Concrete dust falls straight onto the nose of an SDS-plus chuck when it drills overhead. This cap closes the nose round the bit. Positions are from the front end of the chuck's steel body.
- A 10 mm shank passes through, turning with the chuck and sliding a few millimetres at each blow.
- The body's front face is flat from 12 to 17 mm diameter.
- The cap is held by a fixed steel washer, 31 mm across and 2 mm thick, with its front face at 5.25 mm. Wire rings 22 mm across lie on both sides of it.
- Behind, at 8.2 mm, begins a sleeve 38 mm across. An annular pocket in its front, 25.3 to 34 mm in diameter and 4.8 mm deep, is free for the cap. The sleeve moves 8 mm rearward in use.
- It meets grease, knocks and −10 to 40 °C.
- It goes on by hand, without tools.
- Yearly need: 60,000.

The cap has to wipe, seal, take knocks and stretch over a washer, and one piece of nitrile rubber of 70 Shore A does all four and stands grease. It is compression moulded and stripped off its core.

A funnel leads the bit to a 9.7 mm lip, 0.15 mm tight on the shank all round. Behind the lip a ring is squeezed by 0.6 mm against the body's front face, so dust that passes the lip cannot spread behind the cap.

The seat is 30.2 mm across, so it grips the 31 mm washer. A 28 mm bead snaps behind it. The bead stretches by 31/28, or 11%, and a tapered lead opens it.

A 32.6 mm spigot reaches 4.3 mm into the sleeve's pocket without touching. This labyrinth opens when the sleeve is pulled right back, which is accepted because that lasts only for a bit change.

The model, in FreeCAD:

```python
"""Dust cap.

It stands along z, with z = 0 at its front. The front end of the chuck's steel body, from which the brief measures, lies at z = 4.5.
"""

import math

import FreeCAD as App
import Part
from FreeCAD import Vector

LENGTH = 87.5
BODY_L = 83
SNAP_WIRE = 2
END_PLAY = 0.15  # of a plate behind its snap ring
WASHER_T = 2
CAP_R, CAP_L, CAP_TIP_R, CAP_DOME, CAP_ROUND, CAP_EDGE = 18.6, 12.5, 15.8, 1.1, 8, 0.4
FUNNEL_R, LIP_R, LIP_Z, LIP_END = 6.5, 4.85, 2, 3  # the lip wipes the shank
SEAL_R, SEAL_SQUEEZE, CAP_WALL = 8, 0.6, 2.7  # a ring inside seals on the body's nose
CAP_HOLLOW_R, SPIGOT_R, SPIGOT_END = 13.6, 16.3, 17
CAP_SEAT_R, CAP_BEAD_R, CAP_LEAD_R, CAP_LEAD_L = 15.1, 14, 15.7, 2.5  # stretches over the washer and snaps behind it
SEAM = 0.2
COVE_L = 1.2
BODY_X = LENGTH - BODY_L
RELEASE_X = CAP_L + SEAM
WASHER_X = RELEASE_X + COVE_L - SNAP_WIRE - END_PLAY - WASHER_T


def round_corners(section, radii):
    """Return the closed wire of a section of (r, z) points, with the corners in radii rounded."""
    points = [Vector(r, 0, z) for r, z in section]
    edges = []
    first = last = None
    for i, corner in enumerate(points):
        start = end = corner
        arc = None
        radius = radii.get(section[i])
        if radius:
            back = (points[i - 1] - corner).normalize()
            ahead = (points[(i + 1) % len(points)] - corner).normalize()
            half = back.getAngle(ahead) / 2
            start = corner + back * (radius / math.tan(half))
            end = corner + ahead * (radius / math.tan(half))
            middle = corner + (back + ahead).normalize() * (radius / math.sin(half) - radius)
            arc = Part.Arc(start, middle, end).toShape()
        if last is None:
            first = start
        else:
            edges.append(Part.makeLine(last, start))
        if arc:
            edges.append(arc)
        last = end
    edges.append(Part.makeLine(last, first))
    return Part.Wire(edges)


bead, seal = WASHER_X + WASHER_T, BODY_X + SEAL_SQUEEZE
hollow = (CAP_HOLLOW_R, CAP_DOME + CAP_WALL)
section = [
    (FUNNEL_R, 0), (CAP_TIP_R, CAP_DOME), (CAP_R, CAP_L), (SPIGOT_R, CAP_L), (SPIGOT_R, SPIGOT_END),
    # bead, and seat on the washer
    (CAP_LEAD_R, SPIGOT_END), (CAP_BEAD_R, SPIGOT_END - CAP_LEAD_L), (CAP_BEAD_R, bead), (CAP_SEAT_R, bead), (CAP_SEAT_R, WASHER_X),
    # inside of the dome, seal and lip
    hollow, (SEAL_R, CAP_WALL), (SEAL_R, seal), (FUNNEL_R, seal), (LIP_R, LIP_END), (LIP_R, LIP_Z),
]
wire = round_corners(section, {
    (CAP_TIP_R, CAP_DOME): CAP_ROUND,
    hollow: CAP_ROUND - CAP_WALL,
    (FUNNEL_R, 0): CAP_WALL / 2,
    (CAP_R, CAP_L): CAP_EDGE,
    (SPIGOT_R, SPIGOT_END): CAP_EDGE,
    (SEAL_R, CAP_WALL): CAP_EDGE,
    (SEAL_R, seal): CAP_EDGE,
})

result = Part.Face(wire).revolve(Vector(0, 0, 0), Vector(0, 0, 1), 360)
Part.show(result)
```
